At each end of a machine bed a horizontal plate sticks out beside the middle girder and carries one foot of an end frame. This part props that plate from the girder. Measured from the centre of the girder's 12 mm upright web, the girder's own flange reaches 70 mm out and the plate continues to 240 mm; the undersides of both are 360 mm above the floor. The frame's bolts stand at 190 mm and may press or pull with about 5 kN. A 49 mm drive screw is sometimes drawn past lengthwise, with its axis 285 mm out and 372 mm up. Twenty-four are needed a year.

A bracket under a plate wants depth at its root and little at its tip, so I make it a tapered web of 12 mm S355, laser-cut and welded.

It starts at the girder web's face, 180 mm below the plate's underside, and a clipped top corner leaves it 165 mm deep there. The 5 kN acts 184 mm out, which makes 0.92 kN·m. The root's section modulus is 12 x 165² / 6 = 54,450 mm³, so it sees only 17 MPa, and the welds are loaded lightly too.

The top edge is straight, because flange and plate share one underside. It supports both and bridges the joint between them. The tip ends at 230 mm, 10 mm inside the plate's edge, which leaves a ledge for the weld. It also stands about 30 mm clear of the drive screw when that is drawn out. The lower edge runs level for 24 mm, then rises in a straight line to a tip 25 mm deep. There are no holes.

The top corner at the root is clipped by 15 x 15 mm. The weld between the girder's web and flange fills that very corner, so a rib with a square one can't seat against both.

CAD program (FreeCAD, mm):

```python
"""Deck rib."""

import FreeCAD as App
import Part
from FreeCAD import Vector

BED_TOP = 380
FLANGE_T = 20
WEB_T = 12
WEB_TOP = BED_TOP - FLANGE_T
RIB_T = 12
DECK_Y = 240
CLIP = 15  # clears the weld between the girder's web and flange

corners = [
    (WEB_T / 2, WEB_TOP - 180),
    (30, WEB_TOP - 180),
    (DECK_Y - 10, WEB_TOP - 25),
    (DECK_Y - 10, WEB_TOP),
    (WEB_T / 2 + CLIP, WEB_TOP),
    (WEB_T / 2, WEB_TOP - CLIP),
]
points = [Vector(-RIB_T / 2, y, z) for y, z in corners]
outline = Part.makePolygon(points + points[:1])
rib = Part.Face(outline).extrude(Vector(RIB_T, 0, 0))

result = rib
Part.show(result)
```
